Three round battery modules slide into a sealed tube one behind the other, and need something to lie and slide on. The tube is aluminium with a bore of 334 mm. Each module is 310 mm across, 150 long and 18 kg, with a metal case.

Looking along the tube, there are four places for supports, 45 degrees either side of the bottom and of the top. The clamp rods put the pack's axis 2.9 mm under the tube's. The lower supports carry the pack; the upper ones only keep it from jumping. One design should serve all four places, so 48 a year.

From the tube's end the pack runs from 52 to 502 mm, and the tube's first and last 46 mm are sealing surfaces to keep clear of. The modules go in from the other end, at 780 mm. The wall can't be drilled. It's dry inside, and handling shocks reach 3 g.

At 45 degrees, a drop of 2.9 mm brings the module's surface to 155 + 2.05 = 157.05 mm from the tube's axis. The rail's flat therefore lies at 157.1 mm. With 0.1 mm left for adhesive at the wall, it is 9.8 mm high. The same piece at the top stands about 4 mm clear, which lets a module slide in freely and stops it from jumping far.

PVC slides on metal without scoring it. It doesn't insulate the cases from the tube, because the aluminium clamp and its steel rods join them to it through the end cap. At 3 g each lower rail takes 54 × 9.81 × 3 / (2 cos 45°) = 1.1 kN along 450 mm, which is little for it.

The rail is 20 mm wide and 675 mm long, so that it also carries the modules on their way in. It is sawn from flat bar, and one side is routed to the bore's curve so that the adhesive layer stays even. It needs no screws, so the tube's wall stays whole.

Rails of 460 mm would be enough for the pack at rest, but laid from 52 mm they would stop at 512 mm, 268 mm short of the end where the modules go in. There a module would drop 9 mm onto the wall and butt against the lower rails' ends. At 675 mm the rails end at 727 mm, 7 mm short of the sealing surface that starts at 734 mm. Each module is held clear of that surface until its middle is over the lower rails, when 22 mm of it still stand out of the tube.

Behind the pack the rails clear the power tray, but a 4 mm lead that bends down to the tray's fuse block would run about 3 mm into the upper starboard rail. The wiring's designer is asked to lay that bend 10 mm lower, which leaves 2 mm between them.

CAD program (build123d, mm):

```python
"""Battery rail. Z runs along the tube's axis from the rail's own end, which lies 52 mm inside the tube's; Y points out to the wall."""

from functools import cache
from build123d import *

play = 0.1  # for the adhesive at the wall
tube_d = 350
tube_wall = 8
battery_rail = (20, 9.8, 675)  # width, height, length: it runs on past the pack, to carry the modules on their way in


def crowned(width, base, r):
    """A bar's section: flat at y = base, and curved outside to the radius r."""
    with BuildSketch() as sketch:
        Circle(r)
        with Locations((0, base)):
            Rectangle(width, r, align=(Align.CENTER, Align.MIN), mode=Mode.INTERSECT)
    return sketch.sketch


rail_r = tube_d / 2 - tube_wall - play
battery_rail_section = crowned(battery_rail[0], rail_r - battery_rail[1], rail_r)


@cache
def make_battery_rail():
    with BuildPart() as rail:
        extrude(battery_rail_section, battery_rail[2])
    return rail.part


result = make_battery_rail()
```
